A wire brush, 41 across and 26 wide, cleans steel at 6,000 rpm on a drone's arm. Design the body that carries and shields it. Datum: brush axis and brush middle, x across, y back, z up, in mm.

- While brushing, the wall lies ahead, 26° to 38° above the y axis.
- Motor mount: spigot 31.7 across, joint at x = -19.5, two M2.5 screws at radius 22, at 10° and -50°. Its skirt has a gap in front, from 106.5° to 200.5° and from x = -34.5 to the joint, for the guard to fill. The arbor's flange is 16 across.
- Hinge: 5 mm pin at (32, 8), between faces at x = -7 and -22.5, with flanged bushes 6 outside, flanges 0.5 thick.
- Balance spring post, M2.5: (28, 17), seat at x = 1.5, 13 N.
- The head floats 6° on its hinge, between two noses of 2 mm radius on the rocker, at x = -6 to -3. Seen from the head, one is at (33.8, 17) at rest, the other at radius 26.5 and -12° at full float.
- A 3 mm plate on the middle plane comes within 23.5 of the axis, between -90° and -54°.
- A 2.5 mm pin must reach the arbor at x = -15.2.
- Speed controller, 11 × 20, taped on top.

Dust must stay off the motor. 60 a year.

Drum, motor barrel, hinge boss and spring lug sit at different depths, and a mould for them would never pay at 60 a year. PA12 powder printing makes them as one light piece.

- Except behind the plate's groove, the drum's inner radius is 22.5 mm, 2 mm clear of the brush, with a 2 mm wall. It is open over 140°, toward the wall.
- A floor 1.5 to 2.5 mm thick keeps what the brush throws off the motor. Its hole leaves 0.6 mm round the arbor, and fine steel dust can still pass there and cling to the magnets. So dust is not wholly kept out, and air alone won't blow it off magnets. At every brush change the motor must be taken out and opened, and its magnets cleaned with sticky tape.
- The hinge boss is 14 mm long. With two 0.5 mm flanges it fills 15 of the 15.5 mm, so the head swings freely. Its bore is reamed for the bushes.
- The lug holds an insert for the spring post. Its round back meets the rocker's nose at rest, and the drum meets the other at full float.
- A groove takes the drum down to 22.4 mm radius where the plate comes close, which leaves 1.1 mm of air. The plate is that close only at 38° with the head at full float. A print may be 0.3 mm out, and where the drum meets its nose that lets the head float further: the nose acts 14.5 mm from the hinge and the plate 33 mm, so the drum comes 0.3 × 33 / 14.5 = 0.7 mm nearer. With 0.3 mm at the groove itself that makes 1 mm, so no head has to be scraped to fit. A groove at 23.3 mm would leave only 0.2 mm, and some heads would rub. The plate's edge is straight, and at -90° and -54° the full drum would be only 0.2 mm off it too, so the groove runs 6° further at each end. Behind it a lining brings the drum's inside in to 21.6 mm. That keeps 0.8 mm of wall, and 1.1 mm to the brush.
- A channel in a rib of the floor guides the lock pin to the arbor. Under it the floor is only 0.6 mm thick.
- A web joins barrel and boss, and its flat top takes the speed controller.

The part in build123d (millimetres):

```python
"""Brush guard, built about the brush axis and the brush middle: X runs back, Y up and Z across, which are the brief's y, z and x.

BRUSH_AT, HINGE_AT, SPOOL_FRONT, SHELF_Z, WEB_BACK and the web's corners count from the arm's own origin, 25.5 ahead of the brush axis and 85 below it.
"""

import math
from build123d import *

def polar(radius, angle, about=(0, 0)):
    return (about[0] + radius * math.cos(math.radians(angle)), about[1] + radius * math.sin(math.radians(angle)))


def seen_from(origin, point):
    return (point[0] - origin[0], point[1] - origin[1])


def heading(start, end):
    return math.degrees(math.atan2(end[1] - start[1], end[0] - start[0]))


INSERT_D = {2: 3, 2.5: 3.5, 3: 4}
INSERT_HOLE = 5.5
PLATE_T = 3
PLATE_FAR, PLATE_NEAR = -PLATE_T / 2, PLATE_T / 2
ROCKER_NEAR = PLATE_FAR - 1.5
ROCKER_FAR = ROCKER_NEAR - PLATE_T
BRUSH_AT = (25.5, 85)
GUARD_R, GUARD_WALL, GUARD_FAR, GUARD_NEAR, GUARD_OPEN, GUARD_BLEND = 24.5, 2, -16.5, 17, (69, 209), 5
BARREL_R, BARREL_BORE, BARREL_FAR, BARREL_JOINT, TONGUE_ARC = 17.5, 16, -34.5, -19.5, (108, 199)
MOUNT_FLOOR = 2.5
EAR_D = 7
EARS = [polar(22, a) for a in (10, -50)]
PLATE_GROOVE = (22.4, (-96, -48))  # room for the plate's edge at the end of the sweep
GROOVE_LINING = 21.6  # the drum's inner radius behind that groove
LOCK_X = -15.2
LOCK_D = 2.6
LOCK_ANGLE = 190
LOCK_RIB = 3.1
ARBOR_FLANGE = 16
SHELF_Z, WEB_BACK = 99.5, 63
HINGE_AT = (57.5, 93)
HINGE_L = 16.5
HINGE_FOOT = (9, 1)
HINGE_BOSS = 11
BUSH_D = 6
BUSH_LIP = 0.5
BUSH_END_PLAY = 0.25
HINGE_NEAR, HINGE_FAR = ROCKER_FAR - HINGE_FOOT[1] - BUSH_END_PLAY - BUSH_LIP, ROCKER_FAR - HINGE_L + BUSH_END_PLAY + BUSH_LIP
SPOOL_LUG_R = 3.8
SPOOL_LUG_FAR = -10
SPOOL_FRONT = (53.5, 102)
ON_BASE = (Align.CENTER, Align.CENTER, Align.MIN)
UNDER = (Align.CENTER, Align.CENTER, Align.MAX)


def rounded_outline(corners, origin=(0, 0)):
    """A polygon with its own radius at each corner."""
    with BuildSketch() as outline:
        with BuildLine():
            FilletPolyline(*(seen_from(origin, c) for c in corners), radius=[c[2] for c in corners], close=True)
        make_face()
    return outline.sketch


def sector(start, end, radius=60):
    with BuildSketch() as wedge:
        Polygon((0, 0), *(polar(radius, start + (end - start) * k / 4) for k in range(5)), align=None)
    return wedge.sketch


def level(z):
    return Plane.XY.offset(z)


hinge_at, spool = seen_from(BRUSH_AT, HINGE_AT), seen_from(BRUSH_AT, SPOOL_FRONT)
floor = GUARD_FAR + MOUNT_FLOOR
with BuildPart() as guard:
    with BuildSketch(level(GUARD_FAR)):
        Circle(GUARD_R)
        add(sector(*GUARD_OPEN), mode=Mode.SUBTRACT)
    extrude(amount=GUARD_NEAR - GUARD_FAR)
    with Locations(level(floor)):
        Cylinder(GUARD_R - GUARD_WALL, GUARD_NEAR - floor, align=ON_BASE, mode=Mode.SUBTRACT)
    chamfer(guard.edges().filter_by(GeomType.LINE).group_by(Axis.Z)[-1], 3)
    chamfer(guard.edges().filter_by(GeomType.CIRCLE).group_by(Axis.Z)[0], 2)
    # web from the barrel to the hinge boss, and the lug for the balance spring
    with BuildSketch(level(BARREL_JOINT)):
        add(rounded_outline([(32, SHELF_Z, 1), (38, 76, 1), (47, 76, 1), (WEB_BACK, 89, 5), (WEB_BACK, SHELF_Z, 1)], BRUSH_AT))
    extrude(amount=HINGE_NEAR - BARREL_JOINT)
    with Locations((*hinge_at, HINGE_FAR)):
        Cylinder(HINGE_BOSS / 2, BARREL_JOINT - HINGE_FAR + 1, align=ON_BASE)
    with BuildSketch(level(SPOOL_LUG_FAR)):
        SlotCenterPoint(polar(6, heading(spool, (0, 0)), spool), spool, 2 * SPOOL_LUG_R)
    extrude(amount=PLATE_NEAR - SPOOL_LUG_FAR)
    with Locations(level(floor)):
        Cylinder(GUARD_R - GUARD_WALL, GUARD_NEAR - floor, align=ON_BASE, mode=Mode.SUBTRACT)
    with Locations(hinge_at):
        Hole(BUSH_D / 2)
    with Locations((*spool, PLATE_NEAR)):
        Cylinder(INSERT_D[2.5] / 2, INSERT_HOLE, align=UNDER, mode=Mode.SUBTRACT)
    with BuildSketch():  # lining that closes the drum behind the plate's groove
        add(sector(PLATE_GROOVE[1][0] - 5, PLATE_GROOVE[1][1] + 5, GUARD_R - GUARD_WALL / 2))
        Circle(GROOVE_LINING, mode=Mode.SUBTRACT)
    extrude(amount=PLATE_NEAR + 3, both=True)
    with BuildSketch():
        add(sector(*PLATE_GROOVE[1], GUARD_R + 1))
        Circle(PLATE_GROOVE[0], mode=Mode.SUBTRACT)
    extrude(amount=PLATE_NEAR + 1, both=True, mode=Mode.SUBTRACT)
    # the lips blend into the barrel, whose tongue fills the gap in the front of the motor mount's skirt
    with BuildSketch(level(GUARD_FAR)) as wall:
        Circle(GUARD_R - GUARD_WALL)
        add(sector(*GUARD_OPEN), mode=Mode.SUBTRACT)
        Circle(BARREL_R)
        fillet(wall.vertices().sort_by_distance((0, 0, 0))[:2], GUARD_BLEND)
    extrude(amount=MOUNT_FLOOR)
    with Locations(level(BARREL_JOINT)):
        Cylinder(BARREL_R, floor - BARREL_JOINT, align=ON_BASE)
        with Locations(*EARS):
            Cylinder(EAR_D / 2, floor - BARREL_JOINT, align=ON_BASE)
            Cylinder(INSERT_D[2.5] / 2, floor - BARREL_JOINT - 0.9, align=ON_BASE, mode=Mode.SUBTRACT)
    with BuildSketch(level(BARREL_FAR)):
        Circle(BARREL_R)
        add(sector(*TONGUE_ARC), mode=Mode.INTERSECT)
    extrude(amount=BARREL_JOINT - BARREL_FAR)
    with Locations(level(BARREL_FAR)):
        Cylinder(BARREL_BORE, GUARD_FAR - BARREL_FAR, align=ON_BASE, mode=Mode.SUBTRACT)
    with Locations(level(floor)):
        Cylinder(BARREL_BORE, 1, align=UNDER, mode=Mode.SUBTRACT)
    with Locations(Rot(0, 0, LOCK_ANGLE)):  # rib, flush with the floor and clear of the brush, and channel for the lock pin
        with Locations((0, 0, floor)):
            Box(BARREL_BORE + 0.5, 3 * LOCK_D, LOCK_RIB, align=(Align.MIN, Align.CENTER, Align.MAX))
        with Locations((0, 0, LOCK_X - LOCK_D / 2)):
            Box(GUARD_R, LOCK_D, 2 * LOCK_D, align=(Align.MIN, Align.CENTER, Align.MIN), mode=Mode.SUBTRACT)
    Hole(ARBOR_FLANGE / 2 + 0.6)  # this wall keeps thrown dust from the motor

result = guard.part
```
